An aircraft's carbon arm unplugs by hand for transport. This piece ends the tube and plugs into the hull. Datum: its inner end, x outward along the arm, mm.
- Hull collar: bore 20, its mouth face stops the arm at x 49. A hand lever clamps its slit end, x 29 to 49, round the arm and so keeps it in. An O-ring of 20 x 1.5, in a groove 22.4 across, seals at x 18.
- Collar keyway: 5.05 wide, x 29.8 to 49, on the clockwise side seen from above, 12° above horizontal. It takes a 5 x 5 x 18 parallel key.
- Tube: 22 outside, 20 inside, starting at x 52.
- A connector carrier, 14.3 across and 28 long, sits inside from x 0. An M3 set screw from above holds it at x 24. Three leads run on into the tube.
- Landing, at the motor axis, x 264: 250 N up, and 125 N level from any side, acting 218 below the arm; across the arm, this twists it with 27.3 N m.
- Frequent plugging, in rain.
- 120 a year.

The twist and the connector compete for the same spigot. The carrier needs a 15 mm bore, but the key's seat, 3 mm deep, reaches to 6.96 mm from the axis and would break into it. So the bore is 15 mm for the first 29 mm only, then narrows to 11 mm under the key, which leaves 1.46 mm of metal.

The spigot is 19.92 mm across, 0.08 under the collar's bore, with a tapered nose that eases past the O-ring. The set screw's hole stays outboard of the seal, so the O-ring never slides over it; thread lock has to keep water out there.

The tube is bonded 28 mm deep in a 22.3 mm bore, and a 3 mm dowel from below sets its angle to the key. The wall there is 1.15 mm. With the drift along the arm, 79 N m on about 420 mm³ beside the dowel's hole gives 188 MPa even without the tube's help; 6061-T6 yields at 240.

It is turned, then milled and drilled. Anodising resists wear and separates it from the carbon.

The model, in OpenSCAD:

```openscad
// Root sleeve CW.

$fn = 96;

eps = 0.01;

GLUE = 0.15;  // bond line
PIN_HOLE_D = 3.05;
LEAD_IN = 0.5;
KEY_W = 5;
KEY_L = 18;
KEY_SUNK = 3;
KEY_BACK = 9.7;
KEYWAY_W = 5.05;
KEY_ANGLE = 12;
TUBE_D = 22;
SLEEVE_D = 24.6;
SPIGOT_L = 49;
SPIGOT_D = 19.92;
SPIGOT_BORE = 15;
SLEEVE_L = 80;
SLEEVE_BORE = TUBE_D + 2 * GLUE;
SLEEVE_DEPTH = 28;
// behind the plug's holder the bore narrows, to carry the key
SPIGOT_BORE_L = 29;
SLEEVE_WAY = 11;
DRILL_POINT = 140;
TUBE_PIN = 5;  // from each end of the tube to its dowel, underneath
HOLDER_SET_X = 24;

// Profiles as [x, radius]
EDGE = 0.4;
SLEEVE_PROFILE = [
    [0, SPIGOT_D / 2 - 0.6],
    [1.6, SPIGOT_D / 2],
    [SPIGOT_L, SPIGOT_D / 2],
    [SPIGOT_L, SLEEVE_D / 2 - LEAD_IN],
    [SPIGOT_L + LEAD_IN, SLEEVE_D / 2],
    [SLEEVE_L - EDGE, SLEEVE_D / 2],
    [SLEEVE_L, SLEEVE_D / 2 - EDGE]
];
SLEEVE_INSIDE = [
    [SLEEVE_L, SLEEVE_BORE / 2 + EDGE],
    [SLEEVE_L - EDGE, SLEEVE_BORE / 2],
    [SLEEVE_L - SLEEVE_DEPTH, SLEEVE_BORE / 2],
    [SLEEVE_L - SLEEVE_DEPTH, SLEEVE_WAY / 2]
];
SPIGOT_INSIDE = [
    [SPIGOT_BORE_L + (SPIGOT_BORE - SLEEVE_WAY) / 2 / tan(DRILL_POINT / 2), SLEEVE_WAY / 2],
    [SPIGOT_BORE_L, SPIGOT_BORE / 2],
    [0, SPIGOT_BORE / 2]
];

hand = -1;

module revolve_x(points) {
    rotate([0, 90, 0])
        rotate_extrude()
            polygon([for (p = points) [p[1], p[0]]]);
}

module slot(length, width) {
    hull()
        for (side = [-1, 1])
            translate([side * (length - width) / 2, 0])
                circle(d = width);
}

// The middle of the key's seat in the root sleeve; its z runs outward.
module key_place(hand) {
    translate([SPIGOT_L - KEY_BACK, 0, 0])
        rotate([hand * KEY_ANGLE + 90, 0, 0])
            translate([0, 0, SPIGOT_D / 2 - KEY_SUNK])
                children();
}

difference() {
    revolve_x(concat(SLEEVE_PROFILE, SLEEVE_INSIDE, SPIGOT_INSIDE));

    key_place(hand)
        linear_extrude(KEY_SUNK + eps)
            slot(KEY_L + KEYWAY_W - KEY_W, KEYWAY_W);

    translate([SLEEVE_L - SLEEVE_DEPTH + TUBE_PIN, 0, 0])
        rotate([180, 0, 0])
            cylinder(d = PIN_HOLE_D, h = SLEEVE_D);

    translate([HOLDER_SET_X, 0, 0])
        cylinder(r = 1.5, h = SLEEVE_D);
}
```
